- Job: keeps a chain idler at its distance from the side plate of a pipe cutting machine, while the idler's bar slides along a slot to tighten the chain.
- Datum: the plate's outer face. The idler's inner face turns 18.1 mm outside it.
- The bar's end passes through the middle. It is 21.94 mm across, with two flats 16 mm apart.
- The slot in the plate is 16.3 mm wide, and the spacer slides along it.
- The chain round the idler comes no closer than 23 mm to the axis.
- Load: only the chain's sideways push. The chain's pull goes through the bar.
- Outdoors, with mud and chips.
- 400 a year.

The spacer only has to fill a gap and slide, so it is a plain ring turned from C45 bar and blackened.

It is 17.64 mm long. In the 18.1 mm gap that leaves 0.5 mm in all, so the idler turns freely and the bar can still be moved. The bore is 22.2 mm, which passes over the bar's full width with about 0.26 mm of play; the bar's flats need no matching shape.

The outside is 30 mm. The bore is already wider than the 16.3 mm slot, so the 3.9 mm wall rests on the plate on both sides of it and cannot drop in. At 15 mm radius it stays 8 mm inside the chain. Both ends have 0.5 mm chamfers, so no sharp edge scrapes the plate as the spacer slides.

The part in CadQuery (millimetres):

```python
"""Idler spacer."""

import cadquery as cq

EDGE = 0.5  # chamfer on turned edges
PLATE = 7.94
FRAME_IN = 95
FRAME_OUT = FRAME_IN + PLATE
ROW_W = 7
ROW_PITCH = 13.92
CHAIN_OUT = 142  # outer face of the idler's teeth, from the machine's middle
CHAIN_IN = CHAIN_OUT - ROW_PITCH - ROW_W
STUB_FLANGE_OUT = CHAIN_IN - 0.3
IDLER_SPACER_D = 30
SHANK_D = 22

IDLER_SPACER = (SHANK_D + 0.2, IDLER_SPACER_D, STUB_FLANGE_OUT - FRAME_OUT - 0.2)

bore, outside, length = IDLER_SPACER

spacer = (
    cq.Workplane("XY")
    .circle(outside / 2)
    .circle(bore / 2)
    .extrude(length)
    .faces("<Z or >Z")
    .edges()
    .chamfer(EDGE)
)

result = spacer
```
